The part sits at the top of an air filter's bowl. It spins the incoming air so that water is flung outwards, holds the filter cup, and carries the lower end of the regulator valve. Heights count from the body's flat ceiling, downwards negative.

- Body: M14 × 1 thread going up from the ceiling, 5.5 mm deep.
- Bowl: 27.3 mm bore.
- Filter cup: 19 mm outside, 14 mm inside, open end up at −9.5, to be centred. A stalk threaded M7 × 1 comes up through its floor, ends at −8 and clamps it. The cup's floor is at −23.
- Valve: 3 mm stem, its tip at −5.7 shut and −6.9 open, to be guided. Its head is 7.6 mm across, with its underside at +4.8 shut and +3.6 open. Spring 5.5 mm across, its foot at −4.2, up to 6 N.

Clean air rises from inside the cup to the valve and needs well over 14 mm² everywhere. Wet air with traces of oil, 5 to 50 °C, 200,000 a year.

Vanes, two threads and a valve guide in one piece mean a moulding. Acetal slides well on the stem and takes up little water.

Eight vanes slant about 52° from the vertical and reach 26.6 mm, 0.35 mm short of the bowl. Seen from above they don't overlap, so the mould opens straight. One vane is cut back to a flat, which keeps its gate stub off the bowl.

The hub's end face presses on the cup's rim. Inside, three ribs carry a 10 mm post and run 1.2 mm below the hub, where they centre the cup. The post holds the spring in a 5.9 mm pocket, guides the stem in a 3.3 mm hole and takes the M7 stalk from below. It ends 0.5 mm above the cup's floor, so the stalk clamps the cup and not the post.

Clean air passes between the ribs and over the post's rim. That slot, 1.1 mm high, is the tightest place at about 29 mm².

CAD program (build123d, mm):

```python
"""Deflector. Its heights count from the hub's lower end face, 9.5 mm below the body's ceiling, upwards positive."""

from build123d import *

HUB_THREAD = (14, 1)
M7 = (7, 1)
PORT_Z = 93
BOWL_BORE = 11
REG_BOTTOM = -23
REG_CEILING = REG_BOTTOM + BOWL_BORE
SEAT_Z = -4.5
GUIDE_D = 3.2
GATE_ROOM = 0.7
VALVE_SPRING = dict(wire=0.55, outer=5.5, active_coils=5, free_length=12, fitted_length=9)
STEM_Z = PORT_Z + SEAT_Z - 2.7
HUB_D, HUB_H, HUB_BORE, HUB_SHOULDER, HUB_NECK, HUB_MOUTH = 17.4, 9.5, 13.6, 7.2, 4, 10.4
VANES, VANE_D, VANE_H, VANE_END, VANE_W, POST_D, POST_DROP = 8, 26.6, 3, 2.8, 1.8, 10, 13
HUB_Z = PORT_Z + REG_CEILING - HUB_H
POST_TOP = STEM_Z - VALVE_SPRING["fitted_length"] - HUB_Z
CUT = Mode.SUBTRACT


def spin(*corners, on=Plane.XY, mode=Mode.ADD):
    """Revolves an outline of (diameter, height) or (diameter, height, corner radius) about the plane's normal."""
    with BuildSketch(Plane(on.origin, x_dir=on.x_dir, z_dir=-on.y_dir)) as outline:
        Polygon(*[(c[0] / 2, c[1]) for c in corners], align=None)
        for d, z, radius in (c for c in corners if len(c) == 3):
            fillet(outline.vertices().sort_by_distance((d / 2, z, 0))[0], radius)
    revolve(outline.sketch, Axis(on.origin, on.z_dir), mode=mode)


def rod(d, z0, z1, at=(0, 0), on=Plane.XY, taper=0, mode=Mode.ADD):
    """A round of diameter d at height z0 that runs to z1, narrowing by the taper."""
    with BuildSketch(on.offset(z0)) as circle:
        with Locations(at):
            Circle(d / 2)
    extrude(circle.sketch, z1 - z0, taper=taper, mode=mode)


def bore(*sizes, **place):
    rod(*sizes, **place, mode=CUT)


top, shoulder = HUB_H + HUB_NECK, HUB_SHOULDER
with BuildPart() as deflector:
    with BuildSketch(Plane.YZ):
        Polygon((-VANE_END, 0), (VANE_W - VANE_END, 0), (VANE_END, VANE_H), (VANE_END - VANE_W, VANE_H), align=None)
    vane = extrude(amount=VANE_D / 2, mode=Mode.PRIVATE) - Cylinder(HUB_BORE / 2, 10, mode=Mode.PRIVATE)
    with PolarLocations(0, VANES):
        add(vane)
    rod(VANE_D, 0, VANE_H, mode=Mode.INTERSECT)
    split(bisect_by=Plane.YZ.offset(VANE_D / 2 - GATE_ROOM), keep=Keep.BOTTOM)  # a flat on the gated vane keeps the vestige off the bowl
    spin((HUB_BORE, 0), (HUB_D, 0), (HUB_D, VANE_H), (HUB_D - 0.3, HUB_H), (HUB_THREAD[0], HUB_H), (HUB_THREAD[0], top), (HUB_MOUTH, top), (HUB_MOUTH - 0.2, shoulder), (HUB_BORE - 0.3, shoulder))
    with BuildSketch(Plane.XY.offset(shoulder)):  # ribs that carry the post and centre the element
        with PolarLocations(5.45, 3):
            Rectangle(2.9, 1.6)
    extrude(amount=-shoulder - 1.2, taper=0.7)
    rod(POST_D, POST_TOP + 0.8, -POST_DROP, taper=0.6)
    bore(HUB_MOUTH - 0.3, POST_TOP + 0.8, shoulder, taper=-1)
    bore(VALVE_SPRING["outer"] + 0.4, POST_TOP, top)
    bore(GUIDE_D + 0.1, POST_TOP - 3, POST_TOP)
    bore(M7[0], -POST_DROP, POST_TOP - 3)

result = deflector.part
```
